A robot's forearm carries a bending wrist, its two motors and a torch cable. Datum: centre of the bend axis; x forward, y left, z up, mm.
- Rear: roll flange at x −464, spigot 62 × 4, five M6 screws from behind on a 75 circle, 6 mm pin at radius 38. Peak bending 610 N m.
- Wrist: 120 wide, swings between two pivots. Right: a 36 mm housing. Left: a bearing of 72 outside diameter at y 64 to 73. Both on one line.
- Motors, 40 square and 115 long, lie crosswise at (−291, −58) and (−392, −66) in x, z. Their plates, 76 × 46, slide ±1.5 to tension the belts.
- Belts, 6 wide, run 86 to 92 from the middle on each side, under removable covers.
- A 26 mm cable passes along the x axis; its 45 mm guide tube ends at x −320.
- At most 230 wide over the covers.
- Spatter; 1,500 a year.

Cable in the middle and belts outside make this a fork. It is sand cast in A356 round cores, because the belt rooms, motor bay and cable way are all hollows.

The prongs stand 124 mm apart, 2 mm clear of the wrist on each side. Each has a 7 mm floor and a rim that ends 84 mm from the middle. That leaves 31 mm a side for the covers.

Behind the fork, the motors hang in a bay below the cable. Milled pockets, 79 mm long for 76 mm plates, give the belts their adjustment. A 44 mm long bridge over the cable ties the prongs together near the wrist.

The neck is 91 mm across. Round its 62 mm pilot bore it has a modulus of about 58,000 mm³, so 610 N m gives some 11 MPa before the screw holes are counted.

Both pivot seats are bored in line from the left. Around both the wall is thickened to about 11 mm.

CAD program (CadQuery, mm):

```python
"""Forearm."""

import math
import cadquery as cq

LEAD = 0.5  # lead-in chamfer of seats, spigots and shaft ends


def facing(way, x=0, y=0, z=0):
    """A plane at x, y, z whose normal points the named way."""
    normal = tuple((-1 if way[0] == "-" else 1) * (way[1] == k) for k in "XYZ")
    return cq.Plane(origin=(x, y, z), xDir=(0, 1, 0) if way[1] == "X" else (1, 0, 0), normal=normal)


def level(plane, z=0):
    return cq.Workplane(plane).workplane(offset=z)


def polar(r, angle):
    return r * math.cos(math.radians(angle)), r * math.sin(math.radians(angle))


def circle_of(count, d, start=0):
    return [polar(d / 2, start + 360 * k / count) for k in range(count)]


def grid(width, height):
    return [(a * width / 2, b * height / 2) for a, b in ((1, 1), (-1, 1), (-1, -1), (1, -1))]


def oblong(u0, u1, v0, v1, r=0):
    return [(u0, v0, r), (u1, v0, r), (u1, v1, r), (u0, v1, r)]


class Bolts:
    """A screwed joint. The heads bear grip above the face of the tapped piece."""

    def __init__(self, spots, m, length, grip):
        self.spots, self.m, self.length, self.grip = spots, m, length, grip


class Dowels:
    """Pins that are pressed so deep into a face."""

    def __init__(self, spots, d, length, depth):
        self.spots, self.d, self.length, self.depth = spots, d, length, depth


class Ring:
    """A bearing, seal or collar, and where it starts along its axis."""

    def __init__(self, bore, d, width, at):
        self.bore, self.d, self.width, self.at = bore, d, width, at
        self.end = at + width


def pitch_radius(teeth):
    return teeth * BELT_PITCH / math.tau


def motor_spot(belt_teeth, pulleys, drop):
    """Where a wrist motor lies, as x, z, when its belt is taut."""
    straight = (belt_teeth - sum(pulleys) / 2) * BELT_PITCH
    step = pitch_radius(pulleys[1]) - pitch_radius(pulleys[0])
    span = (straight + math.sqrt(straight ** 2 - 8 * step ** 2)) / 4
    return -math.sqrt(span ** 2 - drop ** 2), -drop


PITCH = {3: 0.5, 4: 0.7, 6: 1}
CLEARANCE = {4: 4.5}
ALLOY_PRESS = 0.025  # in aluminium beside the arc: still tight when 30 K warmer
CLAMP_GAP = 0.3  # under a cap or flange, so that its screws bear on the bearing's ring alone
DRILL_POINT, CORE_DRAFT = 140, 1
FOREARM = 640
LEFT, RIGHT = facing("+Y"), facing("-Y")
R_FLANGE = 176
R_BORE = 58
R_PILOT = 62
R_SHAFT_END = 134
FOREARM_BOLTS = Bolts(circle_of(5, 75, 90), 6, 55, R_FLANGE - R_SHAFT_END)
FOREARM_DOWEL = Dowels([(0, -38)], 6, 12, 6)
GUIDE_SEAT = 50
FORK_IN = 62
FORK_FLOOR = 69
FORK_HUB = 73
FORK_OUT = 84
FORK_WALL = 5
PRONG = [(0, 0, 47), (-304, 188, -200), (-406, -56, 44), (-258, 50, 150)]
SPINE_BACK, SPINE_TOP, BULKHEAD, TROUGH_FLOOR, BAY_FRONT = -450, 46, -325, -26, -240
SPINE_WIDTHS = [(-54, 80), (SPINE_TOP + 1, 68.5)]
SPINE = [(SPINE_BACK, -52), (-250, -40), (-62, 8), (-62, 29), (-135, 28, 200), (-232, 16, 200), (BULKHEAD, SPINE_TOP - 4), (BULKHEAD, SPINE_TOP), (SPINE_BACK, SPINE_TOP)]
BRIDGE_X, BRIDGE_UNDER, BULKHEAD_WALL = (-136, -92), 19, 14
SIDE_RIB = (6, 1.5)  # down each flank at the bulkhead: width and height
NECK_END, FORE_NECK_D = R_FLANGE - FOREARM, 91
TOP_COVER_FACE, TOP_COVER = facing("+Z", -387, 0, SPINE_TOP), (122, 136, 2)
TOP_COVER_BOLTS = Bolts([(u, v) for u in (-38, -3, 32) for v in (-62, 62)], 4, 10, TOP_COVER[2])
STRIP_U, STRIP_SIZE = 55, (12, 136, 2)
STRIP_BOLTS = Bolts([(STRIP_U, v) for v in (-62, -19, 19, 62)], 4, 10, TOP_COVER[2] + STRIP_SIZE[2])
COVER_SPOTS = [(42.5, 0), (-55, 31.5), (-155, 10.5), (-256, -11), (-346, -16.5), (-426, -22), (-346, -95.5), (-255, -95.5), (-150, -76), (-45, -53)]
COVER_BOLTS = {side: Bolts([(x, -side * z) for x, z in COVER_SPOTS], 4, 16, 9) for side in (1, -1)}
BELT_PITCH = 4.5
B_PULLEYS, T_PULLEYS = (20, 32), (16, 44)
B_MOTOR, T_MOTOR = motor_spot(158, B_PULLEYS, 58), motor_spot(207, T_PULLEYS, 66)
B_MOTOR_AXIS, T_MOTOR_AXIS = facing("-Y", B_MOTOR[0], 0, B_MOTOR[1]), facing("+Y", T_MOTOR[0], 0, T_MOTOR[1])
WRIST_MOTOR_SIZE, MOTOR_PLATE, MOTOR_PLATE_AT, BELT_TAKE_UP = (40, 115, 30), (76, 46, 3), 68, 1.5
MOTOR_PLATE_BOLTS = Bolts(grid(60, 22), 4, 10, MOTOR_PLATE[2])
B_HOUSING_D = 36
B_HOUSING_SPOTS = circle_of(6, 48)
B_PIVOT_DOWEL = Dowels([(0, 24)], 6, 18, 8)  # pins the pivot to the prong
T_PIVOT_BEARING = Ring(55, 72, 9, 64)
RETAINER, RETAINER_FLAT = Ring(68, 85, 3, FORK_HUB), 37.5  # the flat clears the cover's front screw
RETAINER_FLOOR = RETAINER.at - CLAMP_GAP
RETAINER_BOLTS = Bolts(circle_of(5, 78, 36), 3, 10, RETAINER.end - RETAINER_FLOOR)
CAST_TICK = 1
SIDES = {1: LEFT, -1: RIGHT}
MOTOR_POCKET = (MOTOR_PLATE[0] + 2 * BELT_TAKE_UP, MOTOR_PLATE[1] + 0.6, 14)


def rounded(corners):
    """An outline through corners (u, v) or (u, v, radius)."""
    points, ends = [cq.Vector(*c[:2]) for c in corners], []
    for k, corner in enumerate(corners):
        here, r = points[k], corner[2] if len(corner) > 2 else 0
        if not r:
            ends.append([here])
            continue
        a, b = (points[k - 1] - here).normalized(), (points[(k + 1) % len(points)] - here).normalized()
        half = a.getAngle(b) / 2
        back = r / math.tan(half)
        ends.append([here + a * back, here + (a + b).normalized() * (r / math.sin(half) - r), here + b * back])
    return [[(p.x, p.y) for p in stretch] for stretch in ends]


def tangent_angle(a, b):
    """The direction of the outward normal of the tangent from circle a to circle b."""
    du, dv = b[0] - a[0], b[1] - a[1]
    return math.degrees(math.atan2(dv, du) - math.acos((a[2] - b[2]) / math.hypot(du, dv)))


def arc(u, v, r, angles):
    """Three points of an arc round u, v."""
    return [(u + x, v + y) for x, y in (polar(r, angle) for angle in angles)]


def band(circles, inset=0):
    """The outline of a band laid anticlockwise round circles (u, v, radius); a negative radius is a hollow."""
    arcs = []
    for k, (u, v, r) in enumerate(circles):
        start, end = tangent_angle(circles[k - 1], circles[k]), tangent_angle(circles[k], circles[(k + 1) % len(circles)])
        turn = (end - start) % 360 if r > 0 else -((start - end) % 360)
        arcs.append(arc(u, v, r - inset, [start + turn * t for t in (0, 0.5, 1)]))
    return arcs


def retainer_outline(inset=0, corner=7):
    """A disc with one flat toward +x."""
    r = RETAINER.d / 2
    angle = math.degrees(math.acos((RETAINER_FLAT - corner) / (r - corner)))
    upper = arc(*polar(r - corner, angle), corner - inset, (0, angle / 2, angle))
    lower = arc(*polar(r - corner, -angle), corner - inset, (-angle, -angle / 2, 0))
    return [upper, arc(0, 0, r - inset, (angle, 180, -angle)), lower]


def drawn(workplane, stretches):
    """Draws three-point arcs and single points, joined by lines."""
    here = stretches[0][0]
    sketch = workplane.moveTo(*here)
    for stretch in stretches:
        if math.dist(here, stretch[0]) > 1e-6:
            sketch = sketch.lineTo(*stretch[0])
        if len(stretch) == 3:
            sketch = sketch.threePointArc(stretch[1], stretch[2])
        here = stretch[-1]
    return sketch.close()


def prism(stretches, start, end, plane="XY"):
    """Extrudes an outline along the plane's normal."""
    return drawn(level(plane, start), stretches).extrude(end - start)


def across(stretches, y0, y1):
    """Extrudes a side outline (x, z) from y0 to y1."""
    return prism(stretches, -y1, -y0, "XZ")


def lofted(sections):
    """A ruled solid between outlines, given as (workplane, stretches)."""
    return cq.Workplane(obj=cq.Solid.makeLoft([drawn(*section).val() for section in sections], True))


def drafted_prong(inset, parting, end):
    """The prong's side outline, which holds at the cores' parting, with draft from there to end."""
    draft = abs(end - parting) * math.tan(math.radians(CORE_DRAFT))
    return lofted([
        (level("XZ", -parting), band(PRONG, inset)),
        (level("XZ", -end), band(PRONG, inset + draft)),
    ])


def turned(face, profile, spots=((0, 0),)):
    """Revolves a profile (radius, z) about the face's normal at each spot."""
    tool = cq.Workplane("XZ").polyline(profile).close().revolve(360, (0, 0, 0), (0, 1, 0)).val()
    return face.pushPoints(list(spots)).eachpoint(lambda spot: tool.moved(spot), True)


def seat(face, steps, lead_in=LEAD):
    """A stepped bore: (diameter, depth from the face), widest first."""
    profile, top = [(0, 0), (steps[0][0] / 2 + lead_in, 0)], lead_in
    for d, depth in steps:
        profile += [(d / 2, -top), (d / 2, -depth)]
        top = depth
    return turned(face, profile + [(0, -top)])


def piloted(face, spots, d, depth, pilot_d, pilot_depth):
    """Holes that leave the end of their pilot drill below them."""
    point = pilot_d / 2 / math.tan(math.radians(DRILL_POINT / 2))
    profile = [(0, 0), (d / 2, 0), (d / 2, -depth), (pilot_d / 2, -depth), (pilot_d / 2, -pilot_depth), (0, -pilot_depth - point)]
    return turned(face, profile, spots)


def tapped(face, bolts):
    pitch = PITCH[bolts.m]
    depth = math.ceil(bolts.length - bolts.grip + 1.5 * pitch)
    return piloted(face, bolts.spots, bolts.m, depth, round(bolts.m - pitch + 0.01, 1), depth + 2 * pitch)


def reamed(face, spots, d, depth):
    return piloted(face, spots, d, depth, d - 0.2, depth + 1)


bay = across(band(PRONG, 1), -FORK_IN, FORK_IN).intersect(
    across(rounded([(BAY_FRONT, TROUGH_FLOOR, 12), (BAY_FRONT - 14, -120), (-500, -120), (-500, TROUGH_FLOOR)]), -FORK_IN, FORK_IN)
)

room = (
    across(band(PRONG, 7), -FORK_IN, FORK_IN)
    .intersect(across(rounded([(BAY_FRONT - 7, TROUGH_FLOOR - 6, 6), (BAY_FRONT - 20, -120), (-500, -120), (-500, TROUGH_FLOOR - 6)]), -FORK_IN, FORK_IN))
    .union(prism(rounded(oblong(SPINE_BACK + 10, BULKHEAD + 1 - BULKHEAD_WALL, 6 - FORK_IN, FORK_IN - 6, 8)), -50, SPINE_TOP))
)

flanks = lofted([(level("XY", z), rounded(oblong(SPINE_BACK + 1, 100, -half, half, 16))) for z, half in SPINE_WIDTHS])
ribs = lofted([
    (level("XY", z), rounded(oblong(BULKHEAD - 1 - SIDE_RIB[0], BULKHEAD - 1, -half - SIDE_RIB[1], half + SIDE_RIB[1], 1)))
    for z, half in SPINE_WIDTHS
])
spine = (
    flanks.union(ribs)
    .intersect(across(rounded(SPINE), -FORK_OUT, FORK_OUT))
    .cut(prism(rounded(oblong(BULKHEAD + 1, BRIDGE_X[0], -FORK_IN, FORK_IN, 9)), -100, 100))
    .cut(prism(rounded(oblong(BRIDGE_X[1], 100, -FORK_IN, FORK_IN, 26)), -100, 100))
    .cut(prism(rounded(oblong(-FORK_IN, FORK_IN, -100, BRIDGE_UNDER, 8)), BRIDGE_X[0] - 20, 0, "YZ"))
)

neck = level("YZ", NECK_END).circle(FORE_NECK_D / 2).extrude(SPINE_BACK + 6 - NECK_END)
forearm = spine.union(bay).union(neck)

for side in SIDES:
    inner, floor, outer = (side * y for y in (FORK_IN, FORK_FLOOR, FORK_OUT))
    bosses = level("XZ", -max(floor, outer)).pushPoints(COVER_SPOTS).circle(8.4 / 2).extrude(FORK_OUT - FORK_FLOOR)
    forearm = (
        forearm.union(drafted_prong(-0.4, inner, outer))
        .cut(drafted_prong(FORK_WALL, outer, floor))
        .union(across(band([(0, 0, 43), (-16, -4, 42.5)]), *sorted((floor, side * FORK_HUB))))
        .union(bosses)
    )

forearm = (
    forearm.cut(room)
    .cut(level("YZ", NECK_END).circle(R_BORE / 2).extrude(BULKHEAD - 20 - NECK_END))
    .cut(level("YZ", BULKHEAD - 20).circle(GUIDE_SEAT / 2).extrude(22))
)

# wrist motors
for axis in (B_MOTOR_AXIS, T_MOTOR_AXIS):
    window = (
        level(axis, FORK_IN - 1)
        .rect(WRIST_MOTOR_SIZE[0] + 8, WRIST_MOTOR_SIZE[0] + 3)
        .extrude(FORK_FLOOR - FORK_IN + 1)
        .edges("|Y").fillet(4)
    )
    pocket = (
        level(axis, MOTOR_PLATE_AT)
        .rect(*MOTOR_POCKET[:2])
        .extrude(FORK_OUT - MOTOR_PLATE_AT)
        .edges("|Y").fillet(MOTOR_POCKET[2])
    )
    forearm = forearm.cut(window).cut(pocket).cut(tapped(level(axis, MOTOR_PLATE_AT), MOTOR_PLATE_BOLTS))

forearm = forearm.cut(prism(retainer_outline(-0.3), RETAINER_FLOOR, FORK_OUT, LEFT))

# R pilot, screws and dowel
neck_face = facing("-X", NECK_END)
forearm = (
    forearm.cut(seat(level(neck_face), [(R_PILOT, 5)]))
    .cut(tapped(level(neck_face), FOREARM_BOLTS))
    .cut(reamed(level(neck_face), FOREARM_DOWEL.spots, FOREARM_DOWEL.d, FOREARM_DOWEL.length - FOREARM_DOWEL.depth + 1))
)

# T pivot seat and retainer screws
forearm = forearm.cut(
    seat(level(LEFT, RETAINER_FLOOR), [(T_PIVOT_BEARING.d - ALLOY_PRESS, RETAINER_FLOOR - T_PIVOT_BEARING.at), (RETAINER.bore, RETAINER_FLOOR - FORK_IN)])
).cut(tapped(level(LEFT, RETAINER_FLOOR), RETAINER_BOLTS))

# B housing seat, screws and pivot dowel
forearm = (
    forearm.cut(seat(level(RIGHT, FORK_HUB), [(B_HOUSING_D, FORK_HUB - FORK_IN)]))
    .cut(level(RIGHT, FORK_IN).pushPoints(B_HOUSING_SPOTS).circle(CLEARANCE[4] / 2).extrude(FORK_HUB - FORK_IN))
    .cut(reamed(level(RIGHT, FORK_HUB), B_PIVOT_DOWEL.spots, B_PIVOT_DOWEL.d, FORK_HUB - FORK_IN + 1))
)

# tooling hole
forearm = forearm.cut(reamed(level(LEFT, FORK_FLOOR), [(-300, 56)], 6, FORK_FLOOR - FORK_IN + 1))

# B zero tick
tick_z = PRONG[0][2] - CAST_TICK
forearm = forearm.cut(
    level("XZ", FORK_IN - 2)
    .polyline([(0, tick_z), (2, tick_z + 2), (-2, tick_z + 2)]).close()
    .extrude(FORK_OUT - FORK_IN + 4)
)

# cover screws
for side, plane in SIDES.items():
    forearm = forearm.cut(tapped(level(plane, FORK_OUT), COVER_BOLTS[side]))
for bolts in (TOP_COVER_BOLTS, STRIP_BOLTS):
    forearm = forearm.cut(tapped(level(TOP_COVER_FACE), bolts))

result = forearm
```
